Please design the bottom closure of a small steering servo. It shuts the electrics room and keeps the circuit board from dropping. All heights are from the servo's underside, positions from the case centre, x toward the lead, in mm.

The case above begins at z 2.6. It measures 40.1 x 19.3 outside and 37.8 x 17.0 inside, with round posts of 2 mm radius at (±17.5, ±7.1). Four 2 mm screws come up through these points; their heads are 3.8 across and 1.7 high and must not stand out below. The board's underside is at z 8, with free places near its long edges at x 1 and 13, y ±7.4. Motor tabs reach down to z 2.2. A rubber lead seal, its neck 6 wide and 3.4 high before it is squeezed, sits in an opening 5.6 wide and 3 high, centred on the joint at x 20.

Expect splashes, grit and vibration. We need 20,000 a year.

A shallow tray does the job, injection moulded in PA6-GF30 so that the screw seats stay firm. Its floor is 1.1 mm thick, which leaves 1.1 mm under the motor tabs. The rim is 1.15 mm thick and ends at the joint, 2.6 mm up.

Counterbores 4 mm wide and 1.7 mm deep sink the screw heads. The floor alone is too thin for them, so each corner has a solid pad of 2.9 mm radius, with 0.9 mm of plastic left under the head.

Two tongues, 0.8 mm high and 0.85 mm thick, enter the case between its posts with 0.05 mm of play and locate the lid sideways. Four slim posts rise to z 7.9. They stop 0.1 mm short of the board, so the lid closes on its rim and not on the board.

The notch takes the lower half of the lead seal, which is trapped and squeezed by 0.2 mm a side when the lid closes. Left dry, the rest of the joint would be plastic on plastic, with no tongue at the ends, and splashes would creep in to the board. So a bead of polyurethane sealant, about 0.5 mm thick, is laid all round the rim before the lid is screwed on, passing inside the four screw holes and meeting the lead seal. The screws squeeze it to a thin film, so the lid still closes on its rim. Once sealed, the lid has to be prised off, and needs a fresh bead before it goes back. Silicone will not do, as its vapour fouls the brushes of the motor in the same room. All features draw straight out of the mould.

CAD program (CadQuery, mm):

```python
"""Lid."""

from math import radians, tan
import cadquery as cq

CASE_L, CASE_W, CASE_R = 40.5, 19.7, 0.8  # at the seam, from where it tapers to the foot; standard servo bay 41 x 20.5
WALL, FOOT_WALL, DRAFT = 1.4, 1.15, 0.5
LID_H, LID_FLOOR, LID_EDGE_R = 2.6, 1.1, 0.3
SEAM_Z = 23.3
SCREW_X = 17.5
SCREW_Y = 7.1
SCREW_HOLE = 2.2
HEAD_BORE, HEAD_DEPTH = 4, 1.7
POST_R, LID_PAD_R = 2, 2.9
TONGUE_T = 0.9
TONGUE_H = 0.8
TONGUE_PLAY = 0.05
TONGUE_DRAFT = 3
RIB_T = 1.1
RIB_XS = (1, 13)
RIB_W = 1.8
LID_POST_Y = 6.5
BOARD_Z = 8
BOARD_PLAY = 0.1
NOTCH_W = 5.6
NOTCH_H = 3
SLOPE = tan(radians(DRAFT))
FOOT_L, FOOT_W = (size - 2 * SLOPE * (SEAM_Z - LID_H) for size in (CASE_L, CASE_W))
CORNERS = [(sx * SCREW_X, sy * SCREW_Y) for sx in (-1, 1) for sy in (-1, 1)]


def level(z):
    return cq.Workplane("XY", origin=(0, 0, z))


def case_room(z, length, width, wall, post_r, depth):
    """The drafted room inside a case piece, from its mouth at z, between four corner posts."""
    post = cq.Sketch().rect(4 * post_r, 4 * post_r).vertices().fillet(post_r)
    outline = (
        cq.Sketch()
        .rect(length - 2 * wall, width - 2 * wall)
        .rarray(2 * (SCREW_X + post_r), 2 * (SCREW_Y + post_r), 2, 2)
        .face(post, mode="s")
        .reset()
    )
    return level(z).placeSketch(outline).extrude(depth, taper=DRAFT)


def rib_places(inner_y):
    return [(x, side * (inner_y + RIB_W / 2)) for x in RIB_XS for side in (-1, 1)]


lid = (
    level(0)
    .rect(FOOT_L, FOOT_W)
    .extrude(LID_H)
    .edges("|Z")
    .fillet(CASE_R)
    .faces("<Z")
    .edges()
    .fillet(LID_EDGE_R)
    .cut(case_room(LID_H, FOOT_L, FOOT_W, FOOT_WALL, LID_PAD_R, LID_FLOOR - LID_H))
)

# Tongues that enter the middle case between its corner posts; the rim around them takes the bead of sealant
inside = FOOT_W / 2 - FOOT_WALL
tongue_roots = (
    level(LID_FLOOR)
    .rarray(1, 2 * inside - TONGUE_T, 1, 2)
    .rect(2 * (SCREW_X - LID_PAD_R), TONGUE_T)
    .extrude(LID_H - LID_FLOOR)
)
tongues = (
    level(LID_H)
    .rarray(1, 2 * inside - TONGUE_T - TONGUE_PLAY, 1, 2)
    .rect(2 * (SCREW_X - POST_R - TONGUE_PLAY), TONGUE_T - TONGUE_PLAY)
    .extrude(TONGUE_H, taper=TONGUE_DRAFT)
)
lid = lid.union(tongue_roots).union(tongues)

# Posts that back the board up from below, near its long edges
posts = (
    level(LID_FLOOR)
    .pushPoints(rib_places(LID_POST_Y))
    .rect(RIB_T, RIB_W)
    .extrude(BOARD_Z - BOARD_PLAY - LID_FLOOR, taper=DRAFT)
)
lid = lid.union(posts)

# Counterbores of the case screws, and the lower half of the grommet's notch
lid = (
    lid.faces("<Z")
    .workplane(origin=(0, 0, 0))
    .pushPoints(CORNERS)
    .cboreHole(SCREW_HOLE, HEAD_BORE, HEAD_DEPTH)
    .cut(level(LID_H).center(FOOT_L / 2, 0).box(4 * WALL, NOTCH_W, NOTCH_H))
)

result = lid
```
